- Turning body of a painting robot, carrying the shoulder drives and arm. Datum: middle of its underside, x forward, z up, mm.
- Turntable below: eight M12 at (±238, ±55) and (±195, ±145); dowels 10 at (±250, 0).
- Two shoulder reducers, axis x 360, z 345, pushed in from outside: pilots 240, seats at y ±130, twelve M12 each on 260. Peak 3,900 and 1,950 Nm.
- Motor hoods seal at y ±225.
- Between the reducers swing an arm, on the −y one, and a crank of 170, on the +y one; the outer faces of their hubs stand 200 apart. The arm goes from 52° back to 118° forward, with the crank's rod behind it.
- Two polyurethane buffers 64 × 40 × 36, each on one M8, sit between the reducers on the −y side and catch the arm 1° behind and 3° ahead of that range.
- Inside: a motor 130 square, 232 high, at x −140, and wiring, both serviced in place.
- Steel stop under the rear: M16 at (−304, −12) and (−304, 22).
- Four M16 eye bolts lift the 425 kg robot.
- Solvent vapour outside, air at 10 mbar inside.
- 300 a year.

A closed, light box with rooms inside calls for a cored casting. At 300 a year that means sand-cast A356, machined on five sides.

Walls are 12 mm and the floor 22, where the turntable's screws pull. Two round cheeks of radius 197 surround the reducers. Each seat is a wall 25 thick, bored 240.

The open well between the cheeks is 210 wide, so the hubs of arm and crank pass with 5 a side. Its back slopes at 42° to let arm and rod lean rearward, and a flute in the upper edge clears the rod. The reducers' torque bends the cheeks at their feet, so these run into the well's floor with a radius of 70.

Side windows of 398 × 323 and a rear one of 258 × 323 hold the core in the mould, and later give access to motor and wiring. A floor window of 305 × 224 lets the motor stand through. Bosses 44 deep hold the eye-bolt threads, and one 46 high takes the stop.

CAD program (CadQuery, mm):

```python
"""Turret."""

import math
import cadquery as cq


def other_way(side):
    return {"+": "-", "-": "+"}[side[0]] + side[1]


class Holes:
    def __init__(self, side, level, spots, d, depth, kind="plain"):
        self.side, self.level, self.spots = side, level, spots
        self.d, self.depth, self.kind = d, depth, kind

    def opposite(self):
        return Holes(other_way(self.side), -self.level, self.spots, self.d, self.depth, self.kind)


class Seat:
    def __init__(self, side, level, d, depth, at=(0, 0), lead=0.8):
        self.side, self.level, self.d = side, level, d
        self.depth, self.at, self.lead = depth, at, lead

    def opposite(self):
        return Seat(other_way(self.side), -self.level, self.d, self.depth, self.at, self.lead)


def ring(count, d, first=0, at=(0, 0)):
    turns = [math.radians(first + 360 * k / count) for k in range(count)]
    return tuple((at[0] + d / 2 * math.cos(t), at[1] + d / 2 * math.sin(t)) for t in turns)


def grid(us, vs):
    return tuple((u, v) for u in us for v in vs)


def polar(r, angle, at=(0, 0)):
    return ring(1, 2 * r, angle, at)[0]


DRAFT = math.tan(math.radians(1.2))
STOCK = 3  # machining stock on castings
DOWEL_SLOT, DOWEL_PLAY = 2, 0.02  # the second dowel of a pair enters a slot that is so much longer and wider
PITCH = {3: 0.5, 4: 0.7, 5: 0.8, 6: 1, 8: 1.25, 10: 1.5, 12: 1.75, 14: 1.5, 16: 2, 25: 1.5, 32: 1.5}
OUTLET = 25
FOAM_GAP = 2
FOAM_W = 12
SHOULDER = (360, 345)  # from the middle of the turret's underside
LOWER_ARM = 1000
CRANK = 170
LEAN_RANGE = (-52, 118)  # forward from upright
UNIT_SEAT_Y = 130
UNIT_PILOT_D = 240
UNIT_SPOTS = ring(12, 260, 15)
ZERO_SPOT = polar(343, 292.5)
OVERRUN = 3
DOG_X = -304
DOG_W = 42
DOG_TENON, DOG_TENON_H, DOG_BOSS_H = (DOG_X - DOG_W / 2, DOG_X + DOG_W / 2, -25, 35), 10, 46
DOG_SPOTS = grid((DOG_X,), (-12, 22))
TABLE_PLATE = 20
TABLE_SPOTS = grid((-238,), (-55, 55)) + grid((-195,), (-145, 145)) + grid((195,), (-145, 145)) + grid((238,), (-55, 55))
TABLE_DOWELS = Holes("+z", 0, ((-250, 0), (250, 0)), 10, TABLE_PLATE, "reamed")
TURRET_REAR, TURRET_HALF, TURRET_H, TURRET_WALL, TURRET_FLOOR = -345, 176, 420, 12, 22
CHEEK_Y, CHEEK_LAND, SLOT_HALF = 225, 18, 105
DROP_NORMALS = (125, -42)  # of the two slopes
CHEEK, CHEEK_WINDOW = (197, 204, 346, 20), (166, 173, 305, 20)  # r, back, down, corner
SLOT_START, SLOT_SLOPE, SLOT_LOW = -100, 42, 70
SLOT_COVE, ROOF_COVE = 70, 20  # the cheeks blend into the well's floor, and the box's sides into its roof
ROD_RELIEF_D, ROD_RELIEF_LEAN = 60, -58  # a flute in the well's upper edge clears the rod while the arm's rear buffer gives
UNIT_BOSS_D = 290
FLOOR_WINDOW = (-215, 90, -112, 112)
SIDE_WINDOW = (-302, 96, 54, 377)
SIDE_FACE_END = 139
REAR_WINDOW = (-129, 129, 54, 377)
WINDOW_CORNER = 25
SIDE_THREADS = Holes("-y", -TURRET_HALF, grid((-322, -176, -30, 116), (34, 397)) + grid((-322, 116), (215,)), 6, TURRET_WALL + ROOF_COVE / 4, "through")
REAR_THREADS = Holes("-x", TURRET_REAR, grid((-55, 55), (34, 397)) + grid((-150, 150), (215,)), 6, TURRET_WALL, "through")
KNOB_THREADS = Holes("-x", TURRET_REAR, grid((-150, 150), (58, 372)), 8, TURRET_WALL, "through")
TURRET_THREADS = Holes("-z", 0, TABLE_SPOTS, 12, TURRET_FLOOR, "through")
TURRET_DOWEL, TURRET_DOWEL_SLOT = Holes("-z", 0, TABLE_DOWELS.spots[:1], 10, TURRET_FLOOR, "reamed"), Holes("-z", 0, TABLE_DOWELS.spots[1:], 10, 16)
DOG_THREADS = Holes("-z", DOG_TENON_H + 0.5, DOG_SPOTS, 16, DOG_BOSS_H - DOG_TENON_H - 0.5, "through")
UNIT_SEAT = Seat("-y", -UNIT_SEAT_Y, UNIT_PILOT_D, UNIT_SEAT_Y - SLOT_HALF, SHOULDER)
UNIT_THREADS = Holes("-y", -UNIT_SEAT_Y, tuple((SHOULDER[0] + u, SHOULDER[1] + v) for u, v in UNIT_SPOTS), 12, UNIT_SEAT.depth, "through")
BLOCK_X = (150, 130)
BLOCK = (64, 40, 36)
STOP_LUG_BACK = 40
REAR_OVERRUN = 1  # the rear block stands closer to the range, which leaves it 5 degrees of stroke before the rod nears the turret
TURRET_ZERO = Holes("-z", 0, (polar(math.hypot(*ZERO_SPOT), -32.5),), 10, 12, "reamed")
ZERO_CIRCLE, ZERO_TURN, ZERO_PIN = 130, 36, 12
CHEEK_ZEROS = [Holes(side, s * UNIT_SEAT_Y, (polar(ZERO_CIRCLE, a, SHOULDER),), ZERO_PIN, UNIT_SEAT.depth, "reamed") for side, s, a in (("-y", -1, 90 - ZERO_TURN), ("+y", 1, 180))]
TURRET_EARTH_THREADS = Holes("+z", TURRET_FLOOR, grid((-20, 30, 70), (-138,)), 6, TURRET_FLOOR, "through")
MANIFOLD_THREAD = Holes("+z", TURRET_FLOOR, ((125, 0),), 6, TURRET_FLOOR, "through")
PLUG_AT, BREATHER_AT = (-165, 70), (-260, 24)
TOP_SEATS = (Seat("+z", TURRET_H + 4, 84, 4, PLUG_AT, 0), Seat("+z", TURRET_H + 4, 38, 4, BREATHER_AT, 0), Seat("+z", TURRET_H, 60, TURRET_WALL, PLUG_AT))
BREATHER_THREAD = Holes("+z", TURRET_H, (BREATHER_AT,), OUTLET, TURRET_WALL, "through")
LIFT_THREADS = [Holes("+z", z, grid((x,), (-y, y)), 16, 28, "blind") for x, y, z in ((-270, 146, TURRET_H - 1), (SHOULDER[0], 185, SHOULDER[1] + CHEEK[0] - 1))]
LIFT_BOSS, LIFT_FACE_D = (40, 44), 38
SLOT_GLAND = (215, -46)
GLAND_THREAD = Holes("+z", 1, ((0, 0),), 32, TURRET_WALL + 2, "through")
HOOD_SPOTS = tuple(polar(186, a) for a in (-42, 14, 70, 125)) + grid((-193,), (80, -55, -190, -325)) + ((-70, -333), (44, -229))
HOOD_THREADS = Holes("-y", -CHEEK_Y, tuple((SHOULDER[0] + u, SHOULDER[1] + v) for u, v in HOOD_SPOTS), 6, 12, "blind")
ARM_BACK = 44
ARM_FRONT = 100
PACK_AT = (-110, 138)
PACK_SPOTS = grid((-47, 47), (0,))
PACK_THREADS = Holes("+z", TURRET_FLOOR, tuple((PACK_AT[0] + u, PACK_AT[1] + v) for u, v in PACK_SPOTS), 6, TURRET_FLOOR, "through")
AXES = {"x": cq.Vector(1, 0, 0), "y": cq.Vector(0, 1, 0), "z": cq.Vector(0, 0, 1)}
FAR = 2000


def way(side):
    return 1 if side[0] == "+" else -1


def point(axis, level, u, v):
    return cq.Vector(*{"x": (level, u, v), "y": (u, level, v), "z": (u, v, level)}[axis])


def facing(side, level, at=(0, 0)):
    """The place on a face, with z out of it."""
    x_dir = AXES["y" if side[1] == "x" else "x"]
    return cq.Plane(point(side[1], level, *at), x_dir, AXES[side[1]] * way(side)).location


def both(*features):
    return [f for feature in features for f in (feature, feature.opposite())]


def disc(d, *spots):
    return cq.Sketch().push(spots or [(0, 0)]).circle(d / 2).reset()


def rounded(sketch, corners, radii):
    for corner, r in zip(corners, radii):
        if r:
            sketch = sketch.vertices(cq.selectors.NearestToPointSelector((*corner, 0))).fillet(r).reset()
    return sketch


def outline(points, radii=0):
    """A polygon with one radius at all corners, or one for each."""
    radii = radii if isinstance(radii, (tuple, list)) else [radii] * len(points)
    return rounded(cq.Sketch().polygon([*points, points[0]]), points, radii)


def panel(u0, u1, v0, v1, r=0, grow=0):
    return outline([(u0 - grow, v0 - grow), (u1 + grow, v0 - grow), (u1 + grow, v1 + grow), (u0 - grow, v1 + grow)], r)


def centred(w, h, r=0, at=(0, 0)):
    return panel(at[0] - w / 2, at[0] + w / 2, at[1] - h / 2, at[1] + h / 2, r)


def drop(size, grow=0, at=(0, 0)):
    r, back, down, corner = (v + grow for v in size)
    upper, lower = (polar(1, a) for a in DROP_NORMALS)
    corners = [(-back, (r + back * upper[0]) / upper[1]), (-back, -down), ((r + down * lower[1]) / lower[0], -down)]
    corners = [(at[0] + u, at[1] + v) for u, v in corners]
    first, last = (polar(r, a, at) for a in DROP_NORMALS)
    points = [first, *corners, last]
    sketch = cq.Sketch()
    for a, b in zip(points, points[1:]):
        sketch = sketch.segment(a, b)
    sketch = sketch.arc(last, polar(r, 45, at), first).assemble().reset()
    return rounded(sketch, corners, [corner] * 3)


def prism(sketch, axis, a, b, at=cq.Location()):
    """Extrudes a sketch between two levels on an axis of a place."""
    a, b = min(a, b), max(a, b)
    # the XZ workplane faces -y, so that one starts from the upper level
    name, level = {"x": ("YZ", a), "y": ("XZ", b), "z": ("XY", a)}[axis]
    solid = cq.Workplane(name, origin=point(axis, level, 0, 0).toTuple()).placeSketch(sketch).extrude(b - a)
    return cq.Workplane(obj=solid.val().moved(at))


def blend(rows):
    """A ruled loft through sketches at levels of y."""
    sketches = [sketch.moved(cq.Location((0, 0, -y))) for y, sketch in rows]
    return cq.Workplane("XZ").placeSketch(*sketches).loft(ruled=True)


def skim(side, level, area=None, height=FAR):
    """What machining a face takes off: all that stands beyond it."""
    return prism(area or centred(2 * FAR, 2 * FAR), side[1], level, level + way(side) * height)


def tap_drill(d):
    return round(d - PITCH[d] + 0.01, 1)


def drill(body, *patterns, at=cq.Location()):
    for h in patterns:
        sizes = [(h.d, h.depth)]
        if h.kind == "blind":
            sizes.append((tap_drill(h.d), h.depth + 2 * PITCH[h.d]))
        for d, depth in sizes:
            body = body.cut(prism(disc(d, *h.spots), h.side[1], h.level, h.level - way(h.side) * depth, at))
    return body


def dowel_slot(hole):
    """It lies along u, as the two dowels do, and takes up the scatter of their distance."""
    return cq.Workplane("XY").pushPoints(hole.spots).slot2D(hole.d + DOWEL_SLOT, hole.d + DOWEL_PLAY).extrude(hole.depth)


def bore(body, *seats):
    for s in seats:
        mouth = [(s.d / 2, -s.lead), (s.d / 2 + s.lead, 0)] if s.lead else [(s.d / 2, 0)]
        profile = [(0, 0), (0, -s.depth), (s.d / 2, -s.depth), *mouth]
        tool = cq.Workplane("XZ").polyline(profile).close().revolve(360, (0, 0, 0), (0, 1, 0))
        body = body.cut(cq.Workplane(obj=tool.val().moved(facing(s.side, s.level, s.at))))
    return body


def dog_tenon(play=0):
    return panel(*DOG_TENON, 10 + play, play)


def slot_height(x):
    return TURRET_H - (x - SLOT_START) * math.tan(math.radians(SLOT_SLOPE))


def slot_outline(grow=0):
    """The well between the cheeks, in which the crank and the rod swing."""
    slope = math.radians(SLOT_SLOPE)
    start, low, high = SLOT_START - grow / math.sin(slope), SLOT_LOW - grow, 2 * TURRET_H
    points = [(start + (TURRET_H - z) / math.tan(slope), z) for z in (high, low)]
    return outline([*points, (2 * SHOULDER[0], low), (2 * SHOULDER[0], high)], (0, 60 + grow, 0, 0))


def leaning(lean):
    """The lower arm's place in the turret."""
    return cq.Location((SHOULDER[0], 0, SHOULDER[1]), (0, 1, 0), lean - 90)


SLOT_GLAND_PLACE = cq.Location((*SLOT_GLAND, slot_height(SLOT_GLAND[0])), (0, 1, 0), SLOT_SLOPE)
STOP_BLOCKS = [leaning(lean - s * beyond) * facing("+y", -SLOT_HALF, (x, s * (face + BLOCK[1] / 2))) * cq.Location((0, 0, 0), (0, 0, 1), 90 + 90 * s)
               for lean, beyond, x, s, face in zip(LEAN_RANGE, (REAR_OVERRUN, OVERRUN), BLOCK_X, (1, -1), (ARM_BACK, ARM_FRONT))]
BLOCK_THREADS = Holes("+y", -SLOT_HALF, tuple((at.toTuple()[0][0], at.toTuple()[0][2]) for at in STOP_BLOCKS), 8, TURRET_WALL, "through")


def turret_outside():
    box, cheek = TURRET_HALF + STOCK, CHEEK_Y + STOCK
    body = blend([(y, panel(TURRET_REAR - 2, SHOULDER[0] - 130, -2, TURRET_H, 0, (box - abs(y)) * DRAFT)) for y in (-box, 0, box)])
    return body.union(blend([(y, drop(CHEEK, (cheek - abs(y)) * DRAFT, SHOULDER)) for y in (-cheek, 0, cheek)]))


def turret_slot(grow=0):
    slot = prism(slot_outline(grow), "y", -SLOT_HALF - grow, SLOT_HALF + grow).faces("|Y").edges().fillet(6 + grow)
    slot = slot.intersect(prism(panel(-SLOT_HALF, SLOT_HALF, SLOT_LOW, FAR, (SLOT_COVE, SLOT_COVE, 0, 0), grow), "x", -FAR, FAR))
    slot = slot.union(prism(disc(ROD_RELIEF_D + 2 * grow, (0, CRANK)), "x", 0, LOWER_ARM, leaning(ROD_RELIEF_LEAN)))
    for at in () if grow else STOP_BLOCKS:
        face, height = BLOCK[1] / 2, BLOCK[2]
        lug = outline([(face, -1), (face + STOP_LUG_BACK, -1), (face + STOP_LUG_BACK / 2, height), (face, height)], (0, 0, 5, 2))
        slot = slot.cut(prism(lug, "x", -BLOCK[0] / 2, BLOCK[0] / 2, at))
    return slot


def turret_room():
    box, cheek = TURRET_HALF - TURRET_WALL, CHEEK_Y - CHEEK_LAND
    r, back, _, corner = CHEEK
    room = prism(panel(TURRET_REAR + TURRET_WALL, SHOULDER[0] - 130, TURRET_FLOOR, TURRET_H - TURRET_WALL), "y", -box, box).edges().fillet(5)
    room = room.intersect(prism(panel(-box, box, 0, TURRET_H - TURRET_WALL, (0, 0, ROOF_COVE, ROOF_COVE)), "x", -FAR, FAR))
    room = room.union(prism(drop((r, back, SHOULDER[1] - TURRET_FLOOR + TURRET_WALL, corner), -TURRET_WALL, SHOULDER), "y", -cheek, cheek))
    room = room.cut(turret_slot(TURRET_WALL))
    room = room.cut(prism(disc(UNIT_BOSS_D, SHOULDER), "y", -UNIT_SEAT_Y - STOCK, UNIT_SEAT_Y + STOCK))
    room = room.cut(prism(dog_tenon(14), "z", 0, DOG_BOSS_H))
    for threads in LIFT_THREADS:
        for x, y in threads.spots:
            boss = centred(LIFT_BOSS[0], 2 * LIFT_BOSS[0], 18, (x, y + math.copysign(LIFT_BOSS[0] / 2, y)))
            room = room.cut(prism(boss, "z", threads.level - LIFT_BOSS[1], threads.level))
    room = room.union(prism(disc(UNIT_PILOT_D - 2 * STOCK, SHOULDER), "y", -cheek, cheek))
    for s in (-1, 1):
        room = room.union(prism(drop(CHEEK_WINDOW, 0, SHOULDER), "y", s * cheek, s * (CHEEK_Y + 10)))
        room = room.union(prism(panel(*SIDE_WINDOW, WINDOW_CORNER), "y", s * box, s * (TURRET_HALF + 10)))
    room = room.union(prism(panel(*REAR_WINDOW, WINDOW_CORNER), "x", TURRET_REAR - 10, TURRET_REAR + TURRET_WALL))
    return room.union(prism(panel(*FLOOR_WINDOW, 25), "z", -10, TURRET_FLOOR))


def rebate(window):
    return panel(*window, WINDOW_CORNER + FOAM_W, FOAM_W)


def lift_faces():
    return [Holes("+z", threads.level + STOCK, threads.spots, LIFT_FACE_D, STOCK) for threads in LIFT_THREADS]


part = turret_outside().cut(turret_slot()).cut(turret_room())
part = part.cut(skim("-z", 0))
part = part.cut(skim("-z", DOG_THREADS.level, dog_tenon(0.03)))
part = part.cut(skim("-x", TURRET_REAR))
part = part.cut(skim("-x", TURRET_REAR + FOAM_GAP, rebate(REAR_WINDOW)))
for side, s in (("-y", -1), ("+y", 1)):
    part = part.cut(skim(side, s * CHEEK_Y))
    part = part.cut(skim(side, s * TURRET_HALF, panel(-FAR, SIDE_FACE_END, -FAR, FAR)))
    part = part.cut(skim(side, s * (TURRET_HALF - FOAM_GAP), rebate(SIDE_WINDOW)))
    part = part.cut(skim(side, s * UNIT_SEAT_Y, disc(UNIT_BOSS_D + 4, SHOULDER), 2 * STOCK))
part = bore(part, *both(UNIT_SEAT), *TOP_SEATS)
part = drill(part, *both(SIDE_THREADS, HOOD_THREADS, UNIT_THREADS), *CHEEK_ZEROS, BLOCK_THREADS)
part = drill(part, REAR_THREADS, KNOB_THREADS, TURRET_THREADS, TURRET_DOWEL, DOG_THREADS, BREATHER_THREAD, TURRET_ZERO, TURRET_EARTH_THREADS, MANIFOLD_THREAD)
part = drill(part, *LIFT_THREADS, *lift_faces(), PACK_THREADS)
part = part.cut(dowel_slot(TURRET_DOWEL_SLOT))
part = drill(part, GLAND_THREAD, at=SLOT_GLAND_PLACE)

result = part
```
